The bottom of a dust canister opens over the household bin and otherwise carries the canister in its station. From the canister's axis and the room's floor, the clear tube has a 75.5 mm outer radius and ends at z 107.3, as does an inner dust cone of 11.5 mm radius; both close on foam rings 3.5 mm thick. The door turns by at least 90 degrees on a 2 mm pin 79.8 mm behind the axis at z 114, beside a tube lug 15 mm wide; when the canister is lifted out or set back, this hinge passes between two prongs high in the station, which start 12 mm from the middle; a latch hook 12 mm wide pulls up at z 106.8, reaching in to 78 mm in front. It stands on a cradle at z 101 round a ring of 65.5 mm radius, carries a 6 by 3 mm magnet at 20 mm to the left and 40 forward, and must bear 10 N sideways on its open edge; yearly need 100,000.

Sideways force on the open door is the case that sizes the hinge. 10 N at 157 mm gives 1.6 N m, and the two lugs, 19 mm apart, take it as 82 N each. I make them 3.5 mm thick and as far apart as the prongs allow: they fill the room from 7.8 to 11.3 mm.

ABS is tough enough, and moulding gives the lugs, the latch's nib and the magnet's collar in one piece. The floor is 2 mm thick with its top at z 105, so both foam rings are squeezed from 3.5 to 2.3 mm. A rim climbs round the outside of the tube and centres the door as it shuts.

Under the floor a ring of 66 mm inner radius drops over the cradle's ring with 0.5 mm to spare and carries the canister. In front, the nib gives the hook 1.9 mm of overlap. A slide forms the pin holes, which grip the knurled pin.

The part in CadQuery (millimetres):

```python
"""Door."""

import math
import cadquery as cq

WALL = 2
RIB = 1.6
COVE = WALL / 2  # radius in the inside corners between walls
KNURL = 0.03
PIN_D = 2
CRADLE_Z = 101
CAN_Y = 230
SEATED_AT = (20, 190)  # canister sensor
TUBE_R = (75.5, 78)
DOOR_R, DOOR_Z, HINGE = 77.6, (103, 112), (CAN_Y + 79.8, 114)
HINGE_X = (7.5, 7.8, 11.3)
ROCKER_Z = (104, 146)
FAR = 400

KNUCKLE = (HINGE[0] - CAN_Y, HINGE[1])
KNUCKLE_ROOT_Y = math.sqrt(DOOR_R**2 - (sum(HINGE_X[1:]) / 2) ** 2)  # where the door's lugs stand on its rim

(z0, z1), (_, x0, x1), y = DOOR_Z, HINGE_X, KNUCKLE_ROOT_Y

door = (
    cq.Workplane("XZ")
    .polyline([
        (0, z0),
        (66, z0),
        (66, CRADLE_Z),
        (67.6, CRADLE_Z),
        (67.6, z0),
        (DOOR_R, z0),
        (DOOR_R - 0.1, z1),
        (TUBE_R[0] + 0.4, z1),
        (TUBE_R[0] + 0.3, z0 + WALL),
        (0, z0 + WALL),
    ])
    .close()
    .revolve(360, (0, 0, 0), (0, 1, 0))
    .edges(cq.selectors.RadiusNthSelector(2))  # foot of the rim, inside
    .fillet(COVE)
)

gap = cq.Workplane("XY", origin=(0, 70, z1 - 1)).box(2 * x0, FAR - 70, 1, centered=(True, False, False))

lug = (
    cq.Workplane("YZ", origin=(x0, 0, 0))
    .polyline([
        (y - 1.4, z0),
        (y + 1, z0),
        (KNUCKLE[0] + 2.6, z0 + 5),
        (KNUCKLE[0] + 2.5, KNUCKLE[1] + 2.7),
        (y - 0.6, KNUCKLE[1] + 2.7),
        (y - 1.4, z1),
    ])
    .close()
    .extrude(x1 - x0)
    .edges("|X")
    .edges(">Z")
    .edges(">Y")
    .fillet(2)
)

door_pin_hole = cq.Workplane("YZ").center(*KNUCKLE).circle((PIN_D - KNURL) / 2).extrude(12, both=True)

z = ROCKER_Z[0] + 2.8
catch = (
    cq.Workplane("YZ")
    .polyline([
        (1 - DOOR_R, z),
        (-DOOR_R - 2.3, z),
        (-DOOR_R - 2.3, z + 0.8),
        (-DOOR_R + 0.2, z + 4.5),
        (1 - DOOR_R, z + 4.5),
    ])
    .close()
    .extrude(6, both=True)
)  # the latch hooks under this

magnet_ring = (
    cq.Workplane("XY", origin=(SEATED_AT[0], SEATED_AT[1] - CAN_Y, z0 + WALL))
    .circle(3 + RIB)
    .circle(3.05)
    .extrude(3)
)  # holds the magnet

result = (
    door.cut(gap)
    .union(lug)
    .union(lug.mirror("YZ"))
    .cut(door_pin_hole)
    .union(catch)
    .union(magnet_ring)
)
```
